- Clamps an upright steel tube, 7 mm across, into a half-round seat, so that a pipetting needle inside it keeps its place.
- Datum: the tube's axis, at the seat's lower end.
- Seat: 21 mm long and 19 mm wide; its flat face lies in the plane of the axis. Six M2.5 screws go into it, 6.5 mm to each side of the axis, at heights of 3.5, 10.5 and 17.5 mm. Their heads are 4.5 mm across.
- Load: 32 N along the tube, if its end strikes a vessel's rim.
- The tube must come out for service and go back without marks.
- Made for 300 arms a year, one each.

The clamp must press on the tube and not on the seat. So its underside starts 0.3 mm above the plane of the axis, and the screws close on steel before the two faces can meet. The groove has the tube's own 7 mm diameter, which spreads the pressure and leaves no marks.

I mill it from 6061, then tumble and anodise it. It covers the seat's full 21 x 19 mm. The flanges are 2.7 mm thick, with six 2.9 mm holes. A crown 7.6 mm wide rises over the tube and leaves 1.5 mm of metal there. It is no wider because the screw heads come within 4.25 mm of the axis, which leaves them 0.45 mm.

Holding 32 N is easy: at only 100 N a screw and a friction of 0.15, two faces give 6 x 100 x 2 x 0.15 = 180 N. The crown's upper edges are rounded to 1.5 mm.

The model, in CadQuery:

```python
"""Saddle. x runs up along the tube and z away from the seat; the brief's datum lies at (-34, 5, 10.5)."""

import cadquery as cq

CLEAR = {2: 2.4, 2.5: 2.9, 3: 3.4, 4: 4.5}  # ISO 273 medium

PROBE_Y, PROBE_Z = 5, 10.5
SADDLE_X, SADDLE_W, SADDLE_FLANGE, SADDLE_GAP, SADDLE_CROWN, SADDLE_ROUND = (-34, -13), 19, 2.7, 0.3, (7.6, 5), 1.5
SADDLE_SCREWS = [(x, PROBE_Y + k * 6.5) for x in (-30.5, -23.5, -16.5) for k in (-1, 1)]
TUBE_D = 7

length = SADDLE_X[1] - SADDLE_X[0]
base = cq.Workplane("XY", origin=(sum(SADDLE_X) / 2, PROBE_Y, PROBE_Z + SADDLE_GAP))

crown = (
    base.box(length, SADDLE_CROWN[0], SADDLE_CROWN[1] - SADDLE_GAP, centered=(True, True, False))
    .edges("|X and >Z")
    .fillet(SADDLE_ROUND)
)
flange = base.box(length, SADDLE_W, SADDLE_FLANGE, centered=(True, True, False))
tube = (
    cq.Workplane("YZ", origin=(SADDLE_X[0], PROBE_Y, PROBE_Z))
    .circle(TUBE_D / 2)
    .extrude(length)
)
screws = (
    cq.Workplane("XY", origin=(0, 0, PROBE_Z + SADDLE_GAP))
    .pushPoints(SADDLE_SCREWS)
    .circle(CLEAR[2.5] / 2)
    .extrude(SADDLE_FLANGE)
)

result = crown.union(flange).cut(tube).cut(screws)
```
